- What it does: takes the knocks at a robotic mower's nose, passes them to the floating shell, and leads a dock's tongue in.
- Datum: the ground under the middle of the rear axle. Distances are ahead of it, to the side, and up.
- Shell: nose at 386 mm, lower edge 93 mm up. In the middle 132 mm the edge rises to 126 mm; along the sides it falls to 43 mm, ending 169 mm ahead. Inside this edge runs a rebate for the bumper's upper edge, 7 mm high, its face 0.3 mm behind the shell's outline.
- Shell's float on the chassis: 5 mm at its buffers, 338 mm ahead, which give at most 2 mm more. It slides fore and aft, and swings sideways about a pin 78 mm behind the datum. Casters and charging socket stay with the chassis.
- Shell holders, open downward: slots 14.8 mm wide at 354 and 285 mm ahead, each side, from 3.4 to 6.8 mm behind the shell's outline.
- Screw bosses facing down: ±58 mm, 359 ahead, 131 up, for 3.5 mm screws; ±156 mm, 161 ahead, 35 up, for 2.2 mm screws.
- Dock tongue: centred 107 mm up; opening 76 × 25 mm at 373 ahead. The charging socket behind it begins at 366 ahead.
- Casters sweep 62 mm round ±70 mm, 281 ahead.
- Ground clearance at least 25 mm.
- Bumps: 9 kg at 0.3 m/s, 0.4 J, daily; sun, frost.
- 30,000 a year.

A 0.4 J knock is mild, but it comes every day, in sun and frost. ASA keeps its colour and toughness there, and one moulding can hold wall, sole and dock funnel together.

The wall is 3.4 mm thick and lies 0.6 mm behind the shell's outline. Eight upright grooves, 5.5 mm deep, stiffen the front with their folded section, so the wall itself needn't be thicker. A flange turns inward along the foot, round the casters.

In the middle the bumper rises into the shell's cut-out and forms the funnel. It narrows from about 31 mm high and 103 mm wide at its lower edge to the opening, so a mower that arrives a little off line is guided in.

Four tongues, 14 mm wide and 12 mm high, slide up into the shell's holders and carry the knocks. Four small screws from below only keep it from dropping.

The sole is 29 mm above the ground at the nose and 38.5 mm along the sides, where four teeth hang down on each side.

Beside the casters room is short: a hard knock from the side swings the bumper there about 6 mm inward and 2 mm ahead, toward a wheel that points outward. So the flange hardly stands in from the wall there, and its edge clears their sweep by 6.4 mm at rest and by 1 mm in the knock. The tooth at 283 mm ahead reaches only 3.5 mm inward, and clears it by 7.5 mm and 1.6 mm. A flange 1.5 mm wider would run 0.5 mm into the sweep, and a tooth of 7.5 mm, like the two rear ones, 2.4 mm. The foremost tooth is as short, for knocks on the corner.

The part in CadQuery (millimetres):

```python
"""Bumper. Origin: on the ground under the middle of the rear axle; x to the mower's left, y toward its tail, so what lies ahead has a negative y."""

import math
import cadquery as cq


def oblong(w, h, r, x=0, y=0):
    """Corners (x, y, radius) of a rounded rectangle."""
    return [(x + a * w / 2, y + b * h / 2, r) for a, b in ((1, -1), (1, 1), (-1, 1), (-1, -1))]


SIDES = (1, -1)             # left, right
DRAFT = math.tan(math.radians(1))
SLIGHT = math.tan(math.radians(0.6))
SHUT_OFF = math.tan(math.radians(4))        # the lean of faces where the halves of a mould shut on each other
CLEAR_22 = 2.6
CLEAR_35 = 3.9
FOOT_Z = 20
WAIST_Z = 122
STATIONS = [
    # knee            spread
    ((0, -385, 142), (0.5, 3)),
    ((38, -384, 142), (0.5, 3)),
    ((72, -379, 141), (0.5, 3)),
    ((99, -367, 141), (0.5, 3)),
    ((118, -348, 141), (0.5, 3)),
    ((132, -320, 142), (0.5, 3)),
    ((142, -281, 143), (0.5, 3)),
    ((148, -235, 146), (1, 5)),
    ((152, -193, 149), (1.9, 9)),
    ((154, -158, 150), (2.6, 12)),
    ((160, -132, 147), (1.8, 9)),
    ((166, -109, 152), (1, 4.5)),
    ((166, -81, 190), (2.2, 5.4)),
    ((165, -43, 214), (3.2, 6.6)),
    ((165, 0, 222), (3.3, 6.7)),
    ((165, 45, 216), (3.2, 6.6)),
    ((165, 85, 194), (2.8, 6)),
    ((163, 114, 162), (3.5, 6)),
    ((149, 131, 161), (7, 9)),
    ((121, 143, 163), (8, 10)),
    ((84, 153, 165), (8.3, 10.3)),
    ((43, 159, 165), (8, 10)),
    ((0, 161, 165), (8, 10))]
EDGE_Z = 93
SKIRT_Z = 31
BUMPER_END = -169
LIP_W = 10
SIDE_EDGE = [(-420, EDGE_Z, 0), (-216, EDGE_Z, 34), (BUMPER_END - 1, 43, 0)]            # y, z, radius of the shell's lower edge over the bumper
NOTCH = [(66, 126, 6), (85, EDGE_Z - 1, 0)]                                             # x, z, radius of its cut-out in the nose
BUMPER_IN, BUMPER_T, BUMPER_Z = 0.6, 3.4, 29
GROOVES, GROOVE_PITCH, GROOVE_W, GROOVE_DEPTH, GROOVE_TOP = 8, 27, 12, 5.5, 81
MOUTH_W, MOUTH_H, MOUTH_Z, MOUTH_Y = 76, 25, 107, -373
FUNNEL = [(56, 92, 5), (46, 123, 5)]
TEETH, TOOTH_W, SOLE_Z = {-321: 3.5, -283: 3.5, -245: 7.5, -209: 7.5}, 7, 38.5      # y: how far the tooth reaches inward, less beside the casters
SOLE = [(-420, BUMPER_Z, 0), (-355, BUMPER_Z, 0), (-343, SOLE_Z, 8), (-193, SOLE_Z, 8), (-183, SKIRT_Z + 0.5, 3), (-140, SKIRT_Z + 0.5, 0)]       # y, z, radius
FLANGE_EDGE = [(0, -374, 500), (103, -361, 50), (137.2, -305, 120), (149, -200, 0), (151, -100, 0)]   # inner edge of the sole; it clears the casters in a knock
BUMPER_RIBS = (12, 38)
BUMPER_TOP = EDGE_Z + LIP_W - 3.3
TONGUE_Y, TONGUE_W, TONGUE_H, TONGUE_IN = (-354, -285), 14, 12, (4.3, 6.5)      # its tongues slide into holders in the shell; their faces, from the skin
NOSE_SCREWS, NOSE_SCREW_Z = [(58, -359)], 131
END_SCREW = (156, -161)
SIDE_VIEW = "YZ"            # sketch y, z; runs along x
FRONT_VIEW = "XZ"           # sketch x, z; runs toward the nose


def both(half):
    """The whole outline from its half at x >= 0."""
    return [*half, *((-c[0], *c[1:]) for c in reversed(half) if c[0])]


def pairs(spots):
    return [(s * x, y) for x, y in spots for s in (SIDES if x else (1,))]


def outline(corners, grow=0):
    """A closed wire through corners (x, y, radius), moved outward by grow."""
    points = [cq.Vector(c[0], c[1]) for c in corners]
    hand = math.copysign(1, sum(a.cross(b).z for a, b in zip(points, points[1:] + points[:1])))
    turns = []
    for k, p in enumerate(points):
        come, go = (p - points[k - 1]).normalized(), (points[(k + 1) % len(points)] - p).normalized()
        out = cq.Vector(come.y + go.y, -come.x - go.x) * (hand / (1 + come.dot(go)))
        convex = math.copysign(1, come.cross(go).z * hand)
        p, r = p + out * grow, corners[k][2] and max(corners[k][2] + convex * grow, 0.3)
        half = math.acos(come.dot(go)) / 2
        turns.append((p - come * (r * math.tan(half)), p + (go - come).normalized() * (r * (1 / math.cos(half) - 1)), p + go * (r * math.tan(half)), r))
    edges = []
    for k, (start, middle, end, r) in enumerate(turns):
        edges.append(cq.Edge.makeLine(turns[k - 1][2], start))
        if r:
            edges.append(cq.Edge.makeThreePointArc(start, middle, end))
    return cq.Wire.assembleEdges(edges)


def placed(corners, z, grow=0, on="XY"):
    """The outline at height z over a plane."""
    return outline(corners, grow).moved(cq.Location(cq.Plane.named(on)) * cq.Location((0, 0, z)))


def prism(corners, z0, z1, grow0=0, grow1=None, on="XY"):
    """The outline from z0 to z1, grown by grow0 and grow1 at its ends."""
    start = placed(corners, z0, grow0, on)
    if grow1 is None or grow1 == grow0:
        return cq.Solid.extrudeLinear(start, [], cq.Plane.named(on).zDir * (z1 - z0))
    return cq.Solid.makeLoft([start, placed(corners, z1, grow1, on)], True)


def drafted(corners, z0, z1, grow=0, draft=DRAFT, on="XY"):
    """The outline at z0, narrowing toward z1 (widening, with a negative draft)."""
    return prism(corners, z0, z1, grow, grow - abs(z1 - z0) * draft, on)


def rib(a, b, t, tip, root, on="XY"):
    """A drafted rib from a to b, t thick at its tip."""
    side = cq.Vector(b[1] - a[1], a[0] - b[0]).normalized() * (t / 2)
    return drafted([(p[0] + s * side.x, p[1] + s * side.y, 0) for p, s in ((a, 1), (b, 1), (b, -1), (a, -1))], tip, root, draft=-SLIGHT, on=on)


def mirrored(*shapes):
    return [*shapes, *(s.mirror("YZ") for s in shapes)]


def group(*shapes):
    return cq.Workplane().newObject(list(shapes))


def ring(points):
    """The left half of a line round the mower, from nose to tail."""
    return cq.Edge.makeSpline(points, tangents=[cq.Vector(points[1].x, 0, 0), cq.Vector(-points[-2].x, 0, 0)],
                              parameters=list(range(len(points))), scale=False)


def outward(points):
    """The level way out of the wall at each of a ring's points."""
    curve = ring(points)
    ways = [curve.tangentAt(k, mode="parameter") for k in range(len(points))]
    return [cq.Vector(t.y, -t.x, 0).normalized() for t in ways]


def rings():
    """Rows of points round the mower, from the foot of the wall to its knee."""
    knee = [cq.Vector(*s[0]) for s in STATIONS]
    out = outward(knee)
    foot, waist = ([cq.Vector(p.x, p.y, z) + n * s[1][k] for p, n, s in zip(knee, out, STATIONS)] for k, z in ((1, FOOT_Z), (0, WAIST_Z)))
    return foot, waist, knee


FOOT, WAIST, KNEE = rings()


def closed(faces, first, last):
    """The solid within the left side's faces and their mirror images, between two flat rings."""
    ends = [cq.Face.makeFromWires(cq.Wire.assembleEdges(mirrored(ring(row)))) for row in (first, last)]
    return cq.Solid.makeSolid(cq.Shell.makeShell(mirrored(*faces) + ends))


def skirt(depth):
    """The side wall alone, depth under the skin and carried on upward."""
    out = outward(KNEE)
    rows = [[p - n * depth for p, n in zip(row, out)] for row in (FOOT, WAIST, KNEE)]
    rows.append([cq.Vector(p.x, p.y, 250) for p in rows[2]])
    return closed([cq.Face.makeRuledSurface(ring(a), ring(b)) for a, b in zip(rows, rows[1:])], rows[0], rows[-1])


def wall_at(station, z, depth=0):
    """The point of the side wall at that station and height, and the way out there."""
    foot, waist = ring(FOOT), ring(WAIST)
    a, b = (curve.positionAt(station, mode="parameter") for curve in (foot, waist))
    t = foot.tangentAt(station, mode="parameter")
    out = cq.Vector(t.y, -t.x, 0).normalized()
    return a + (b - a) * ((z - FOOT_Z) / (WAIST_Z - FOOT_Z)) - out * depth, out


def station_at(x=None, y=None):
    """The station of the nose's wall with that x, or that y."""
    low, high = 0, 12
    for _ in range(24):
        middle = (low + high) / 2
        p = wall_at(middle, BUMPER_Z)[0]
        low, high = (middle, high) if (p.x < x if y is None else p.y < y) else (low, middle)
    return low


def under_edge(rise):
    """All that lies under the shell's lower edge over the bumper, moved up by rise."""
    y, z, _ = SIDE_EDGE[-1]         # from here down it leans for the mould's shut-off
    side = prism([(-420, 0, 0), *SIDE_EDGE, (y + z * SHUT_OFF, 0, 0)], -190, 190, rise, on=SIDE_VIEW)
    return side.fuse(prism(both([*NOTCH, (NOTCH[1][0], 10, 0)]), 340, 410, rise, on=FRONT_VIEW)).clean()


def wall_plan(y, corners):
    """An outline beside the left wall at y; its corners are the depth under the skin and the way toward the tail."""
    p, out = wall_at(station_at(y=y), BUMPER_TOP + TONGUE_H / 2)
    return [(p.x - out.x * depth - out.y * way, p.y - out.y * depth + out.x * way, 0) for depth, way in corners]


def groove_stations():
    return [station_at(x=GROOVE_PITCH * (k + 0.5) - k * k / 4) for k in range(GROOVES // 2)]


def groove(station, grow=0):
    """One of the bumper's upright grooves; grown, the ridge behind it."""
    (low, out), (high, _) = (wall_at(station, z, BUMPER_IN) for z in (BUMPER_Z, GROOVE_TOP))
    slant, back = -out.x / out.y, GROOVE_DEPTH + grow
    mouth = 2.2 * grow - 4

    def section(p, w, z):
        corners = [(s * (w / 2 + grow - 0.3 * d), d) for s, d in ((-1, mouth), (1, mouth), (1, back), (-1, back))]
        return cq.Wire.makePolygon([cq.Vector(p.x + x, p.y + d + slant * x, z + (grow - 0.06 * d) * (z == GROOVE_TOP)) for x, d in corners], close=True)

    return cq.Solid.makeLoft([section(low, GROOVE_W + 2, BUMPER_Z - 4 + 2 * grow), section(high, GROOVE_W, GROOVE_TOP)], True)


def funnel(grow=0):
    """The lead-in to the charging socket."""
    throat = [(MOUTH_W / 2, MOUTH_Z - MOUTH_H / 2, 5), (MOUTH_W / 2, MOUTH_Z + MOUTH_H / 2, 5)]
    return cq.Solid.makeLoft([placed(both(throat), -MOUTH_Y - (grow == 0) * 0.2, grow, FRONT_VIEW),
                              placed(both(FUNNEL), 387, grow + 0.5, FRONT_VIEW)], True)


def under_sole(rise=0):
    """All that lies under the bumper's sole, moved up by rise; the sole is lifted along the sides."""
    return prism([(-420, 0, 0), *SOLE, (-140, 0, 0)], -190, 190, rise, on=SIDE_VIEW)


def tooth(y, reach):
    """A U-shaped tooth under the sole, open toward the inside."""
    p, out = wall_at(station_at(y=y), SOLE_Z, BUMPER_IN + 0.15)
    slant = -out.y / out.x

    def plan(w, x0, x1):
        return [(p.x + x + s * w * slant, y + s * w, 0) for x, s in ((x0, -1), (x0, 1), (x1, 1), (x1, -1))]

    w = TOOTH_W / 2 + 0.5
    return drafted(plan(w, 0, -reach), SOLE_Z + 0.6, BUMPER_Z + 1, 0, 0.06).cut(drafted(plan(w - 2.2, -2.4, -9), SOLE_Z + 0.7, BUMPER_Z, 0, -0.03))


def bumper_tab(plan, x, y, top, t):
    """A flat tab for a screw at x, y; it thins toward the tail."""
    return prism(plan, top - t - 1, top + 1).intersect(drafted(oblong(40, t, 0, x, top - t / 2), -y + 25, -y - 10, 25 * SLIGHT, SLIGHT, FRONT_VIEW))


def tongue_plan(y):
    return wall_plan(y, [(depth, s * TONGUE_W / 2) for s in SIDES for depth in TONGUE_IN[::s]])


def tongue(y):
    """A tongue on the bumper's upper edge, and its root, which runs out into the wall toward the nose."""
    plan, out = tongue_plan(y), wall_at(station_at(y=y), BUMPER_TOP)[1]
    x, front, _ = plan[2]
    run = -2.7 / (out.y + SHUT_OFF * out.x)
    root = [*wall_plan(y, [(2.5, TONGUE_W / 2)]), *plan[1:3], (x - run * SHUT_OFF, front - run, 0)]
    blade = cq.Workplane(obj=prism(plan, BUMPER_TOP - 2, BUMPER_TOP + TONGUE_H)).faces(">Z").edges().chamfer(0.5)
    thinning = drafted(oblong(400, 12, 0, 0, BUMPER_TOP), 30 - y, -20 - y, 0.35, 2 * DRAFT, FRONT_VIEW)
    return [prism(root, BUMPER_TOP - 7, BUMPER_TOP).intersect(thinning), blade.val()]


def make_bumper():
    over_flange = prism([(-420, SOLE_Z + 4.8, 0), (-192, SOLE_Z + 2.2, 6), (-181, SKIRT_Z + 4, 0), (-140, SKIRT_Z + 3.5, 0), (-140, 200, 0), (-420, 200, 0)], -190, 190,
                        on=SIDE_VIEW)
    over_nose = drafted(both([(113, BUMPER_Z + 3.6, 0), (113, 60, 0)]), 400, 325, 0, -SLIGHT, FRONT_VIEW)
    slope = prism([(-383, BUMPER_Z + 2, 0), (-371.5, BUMPER_Z + 2, 0), (-375, MOUTH_Z - 14, 0), (-383, MOUTH_Z - 14, 0)], 0, 60, on=SIDE_VIEW)
    ribs = [rib((x, BUMPER_Z), (x, MOUTH_Z), 1.5, 370, 384, FRONT_VIEW).intersect(slope) for x in BUMPER_RIBS]
    stations = groove_stations()
    room = (
        skirt(BUMPER_IN + BUMPER_T)
        .cut(*mirrored(*(groove(s, 2.6) for s in stations), *ribs), funnel(2.6))
        .intersect(over_flange.fuse(over_nose, prism(both(FLANGE_EDGE), 0, 60)))
    )
    behind = cq.Workplane(origin=(0, BUMPER_END - 0.3, 0)).box(400, 0.3 - BUMPER_END, 200, centered=(True, False, False))
    bumper = (
        cq.Workplane(obj=skirt(BUMPER_IN))
        .intersect(group(under_edge(BUMPER_TOP - EDGE_Z)))
        .cut(behind)
        .cut(group(room))
        .cut(group(funnel(), *mirrored(*(groove(s) for s in stations)), under_sole()))
        .union(group(*mirrored(*(tooth(*t) for t in TEETH.items()), *(shape for y in TONGUE_Y for shape in tongue(y)))))
    )
    # tabs for the screws into the shell
    x, y = END_SCREW
    bumper = bumper.union(group(*mirrored(
        bumper_tab([(x - 6.3, y - 14, 0), (x + 3.8, y - 14, 0), (x + 3.5, y + 5, 2), (x - 5.5, y + 5, 3)], x, y, SKIRT_Z + 4, 3.3))))
    x, y = NOSE_SCREWS[0]
    bumper = bumper.union(group(*mirrored(
        bumper_tab([(x - 8, y - 21, 0), (x + 8, y - 18.5, 0), (x + 5.5, y + 5.5, 5), (x - 5.5, y + 5.5, 5)], x, y, NOSE_SCREW_Z, 3))))
    end_holes = cq.Workplane(origin=(0, 0, 20)).pushPoints(pairs([END_SCREW])).circle(CLEAR_22 / 2).extrude(20)
    nose_holes = cq.Workplane(origin=(0, 0, 120)).pushPoints(pairs(NOSE_SCREWS)).circle(CLEAR_35 / 2).extrude(20)
    return bumper.cut(end_holes).cut(nose_holes)


result = make_bumper()
```
